- Half of a clamp that holds an upright cage post against a crossing rail. Slackened, it lets the post slide for a new height.
- Post: 38.1 mm square tube, corners rounded to 4 mm, powder-coated.
- Datum: the post's centre line at the crossing. A 0.9 mm shim lies between post and rail. The other half pulls from the rail's side with four M8 bolts, 37 mm each side of the post and 38 mm above and below the centre. An 8 mm pin passes through the middle of everything.
- Along the post there is room for 50.9 mm above the centre at the highest setting, up to the bar that is welded to the post's top. On the way to the lowest setting, the clamp passes the lid of a housing, 13.9 mm behind the post.
- Each crossing takes 3.2 kN along the post. The bolts are to give about 15 kN of grip in all.
- Outdoors, reset each season with hand tools.
- 960 a year.

A flat plate lies across the back of the post and takes the bolts on both sides of it. Two strips welded to the plate guide the post. They stand 39.7 mm apart, 0.8 mm of play each side, so the clamp slides over the coating. They reach only 15 mm along the post's sides, so they never touch the other half, and the bolts squeeze the tubes.

Form and thickness are settled by bending. The post's corners are round, so it bears only within 15 mm of the centre, and two bolts at 3.8 kN each pull 22 mm out from there, which makes 167 N m. A hat bent from 4.76 mm plate would be the plainer form, but its back has 329 mm³ against that, the pin's hole taken off: about 510 MPa, more than twice the yield of S235. It would bend for good before half the grip.

The plate is therefore 6.35 mm thick, in S355. It has 585 mm³ and sees 285 MPa of the 355 it can take. A quarter more pull would bend it, so the bolts get 7 N m and no more. Plate and bolt heads stand 11.7 mm behind the post and pass the housing's lid with 2.2 mm to spare, of which one turn of slack takes 1.25 mm; 8 mm plate would leave 0.6 mm, and slackened bolts would catch.

The bolts reach past the post, so the designer of the other half is asked for M8x65, with the heads on this plate. The sum above holds for this half only. The other half pulls round the rail in the same way, so its designer is also asked to put its back through the same sum; if it becomes a flat 6.35 mm plate too, the bolts must be M8x100.

The clamp is 92 mm wide and 96 mm long. A length of 101.8 mm would take up all the room above and leave none for paint or for the weld between post and bar; 96 mm frees 2.9 mm at each end. Plate and strips are laser-cut from the same sheet, holes included, since there is no bend to pull them oval. The strips are welded along their outer edges only: that keeps the weld out of the post's way, and the bending there is half of what it is at the centre.

CAD program (build123d, mm):

```python
"""Post clamp. The post's centre line runs along y through the origin, the rail lies toward -z, and the plate is behind the post, at +z."""

from build123d import *

RAIL_Z = 1160
PLATE_6 = 6.35
TUBE = 38.1  # 1.5 inch tube
CLEAR = {3: 3.4, 4: 4.5, 5: 5.5, 6: 6.6, 8: 9}


def grid(x, y):
    return [(a * x, b * y) for a in (-1, 1) for b in (-1, 1)]


CAGE_H = 510
CAGE_Z = 739
SET_HOLE = 9
CLAMP_GAP = 2.9  # at each end, for paint and for the weld between post and bar
CLAMP_L, CLAMP_H, CLAMP_BOLTS, CLAMP_PLAY = 92, 2 * (CAGE_Z + CAGE_H - TUBE - RAIL_Z - CLAMP_GAP), (37, 38), 0.8
CLAMP_T = PLATE_6  # in S355
GUIDE_H = 15  # how far the strips reach along the post's sides


with BuildPart() as half:
    with Locations((0, 0, TUBE / 2)):
        Box(CLAMP_L, CLAMP_H, CLAMP_T, align=(Align.CENTER, Align.CENTER, Align.MIN))
    with Locations(grid(*CLAMP_BOLTS)):
        Hole(CLEAR[8] / 2)
    Hole(SET_HOLE / 2)
    # Two strips guide the post; they are welded along their outer edges
    with Locations([(s * (TUBE / 2 + CLAMP_PLAY + CLAMP_T / 2), 0, TUBE / 2) for s in (-1, 1)]):
        Box(CLAMP_T, CLAMP_H, GUIDE_H, align=(Align.CENTER, Align.CENTER, Align.MAX))

result = half.part
```
